- A pointer for teaching and calibrating a robot. It is taken off when the gripper goes on.
- It fits a tool flange 50 mm across, with a central recess 25 mm H7 and 6 mm deep. In the recess's floor is an M14 x 1.5 thread, 19 mm deep.
- The tip must stand on the tool axis, at least 130 mm ahead of the flange's face, and return to the same place each time.
- It is fitted and removed with an ordinary spanner.
- Expect knocks of 100 N sideways at the tip, oily hands, and storage in a toolbox without care.
- One goes with each robot, 150 a year.

To return to the same place, the rod can't rely on its thread. A 24.96 mm register enters the recess and centres it, and a 36 mm collar seats on the flange's face and squares it. The M14 stud only pulls it home. It ends 22 mm behind the face, 3 mm short of the thread's end, and has a relief groove at its root.

The collar has two flats 30 mm apart for the spanner.

Ahead of the 8 mm collar the rod is 18 mm thick, then 16 mm from 77 mm on, and ends at 155 mm. A 100 N knock at the tip bends it at the collar with 14.7 N m, or 26 MPa, so it springs back.

The last 13.4 mm are a 60 degree cone, rounded to 0.5 mm at the tip. A plain chamfered end would leave a flat 14.8 mm across, which can't show where the tool axis is.

Stainless 304 needs no coating that would wear off the register. The rod is turned from bar with the tailstock, because it is long for its thickness. The tailstock's centre hole goes into a stub ahead of the tip, which is cut off before the cone is turned. For both cuts a steady holds the rod close behind the cone, in the tailstock's place.

CAD program (build123d, mm):

```python
"""Tool rod."""

from build123d import *

FIT = 0.04
LEAD = 0.5  # lead-in chamfer of bores and spigots


def both(half):
    return -half, half


def spot(way, level, at=(0, 0)):
    return Vector({"X": (level, *at), "Y": (at[0], level, at[1]), "Z": (*at, level)}[way[-1]])


def sense(way):
    return -1 if way[0] == "-" else 1


def facing(way, level, at=(0, 0)):
    """A place on a face, with its z pointing out of that face."""
    return Plane(spot(way, level, at), x_dir=(0, 1, 0) if way[-1] == "X" else (1, 0, 0), z_dir=spot(way, sense(way))).location


FLANGE_RECESS = 25
RECESS_DEPTH = 6
ROD_THREAD = 14
ROD_STUD = 22
ROD_END, STUB, TIP_ROUND = 155, 10, 0.5  # the stub takes the tailstock's centre and is cut off
CONE = 3 ** 0.5  # length of the 60 degree tip for each mm of its radius
TIP_EDGE = (TIP_ROUND * CONE / 2, ROD_END - TIP_ROUND / 2)  # where the rounding meets the cone
ROD_FLATS, ROD_STEPS = 30, ((36, 8), (18, 77), (16, ROD_END + STUB))  # diameter, up to; drawn up to 5 kN, with about 18 N m on the spanner, the collar bears 12 MPa and lifts only at 34 N m


def spun(profile):
    """The solid that a profile of (radius, z) sweeps about z."""
    points = [p for p, q in zip(profile, [*profile[1:], profile[0]]) if p != q]
    return Solid.revolve(Face(Wire.make_polygon([(r, 0, z) for r, z in points])), 360, Axis.Z)


def turn(profile, mode=Mode.ADD):
    with BuildSketch(Plane.XZ) as section:
        Polygon(*profile, align=None)
    revolve(section.sketch, Axis.Z, mode=mode)


def rod(d, start, end, at=(0, 0), way="Z", bore=0, mode=Mode.ADD):
    low, length = min(start, end), abs(end - start)
    add(facing(way, low, at) * spun([(bore / 2, 0), (d / 2, 0), (d / 2, length), (bore / 2, length)]), mode=mode)


def slab(xs, ys, zs, mode=Mode.ADD):
    with Locations((min(xs), min(ys), min(zs))):
        Box(*(abs(b - a) for a, b in (xs, ys, zs)), align=Align.MIN, mode=mode)


def broken(profile, size=LEAD):
    """A turned profile with its outer corners chamfered; a point with a third number has that chamfer."""
    points, area = [Vector(*p[:2]) for p in profile], sum(a[0] * b[1] - b[0] * a[1] for a, b in zip(profile, [*profile[1:], profile[0]]))
    out = []
    for k, here in enumerate(points):
        before, after = (here - points[k - 1]).normalized(), (points[(k + 1) % len(points)] - here).normalized()
        cut = profile[k][2] if len(profile[k]) > 2 else size
        sharp = here.X > 0 and cut and before.cross(after).Z * area > 0 and abs(before.dot(after)) < 0.01
        out += [here - before * cut, here + after * cut] if sharp else [here]
    return [(round(p.X, 4), round(p.Y, 4)) for p in out]


def stepped(outside, inside=None, start=0, size=LEAD):
    """A profile from steps of (diameter, up to z), outside and inside."""
    sides = []
    for steps in (outside, inside or [(0, outside[-1][1])]):
        sides.append([p for (d, end), begin in zip(steps, [start, *(z for _, z in steps)]) for p in ((d / 2, begin), (d / 2, end))])
    return broken(sides[0] + sides[1][::-1], size)


ROD_PROFILE = stepped([(ROD_THREAD, 1 - RECESS_DEPTH), (FLANGE_RECESS - FIT, 0), *ROD_STEPS], None, -ROD_STUD, 0.6)
ROD_RELIEF = (ROD_THREAD - 2.3, -2 - RECESS_DEPTH, 1 - RECESS_DEPTH)  # DIN 76: diameter, from, to

with BuildPart() as tool:
    turn(ROD_PROFILE)
    out, top = ROD_STEPS[-1][0], ROD_END + 2 * STUB  # well clear of the bar
    with BuildSketch(Plane.XZ) as waste:  # the stub, and what is turned off round the tip
        with BuildLine():
            ThreePointArc((0, ROD_END), (TIP_ROUND / 2, ROD_END - TIP_ROUND + TIP_EDGE[0]), TIP_EDGE)
            Polyline(TIP_EDGE, (out, ROD_END + TIP_ROUND - CONE * out), (out, top), (0, top), (0, ROD_END))
        make_face()
    revolve(waste.sketch, Axis.Z, mode=Mode.SUBTRACT)
    rod(ROD_THREAD + 1, *ROD_RELIEF[1:], bore=ROD_RELIEF[0], mode=Mode.SUBTRACT)
    for side in both(1):
        slab((side * ROD_FLATS / 2, side * ROD_FLATS), both(ROD_FLATS), (2, ROD_STEPS[0][1] + 1), Mode.SUBTRACT)

result = tool.part
```
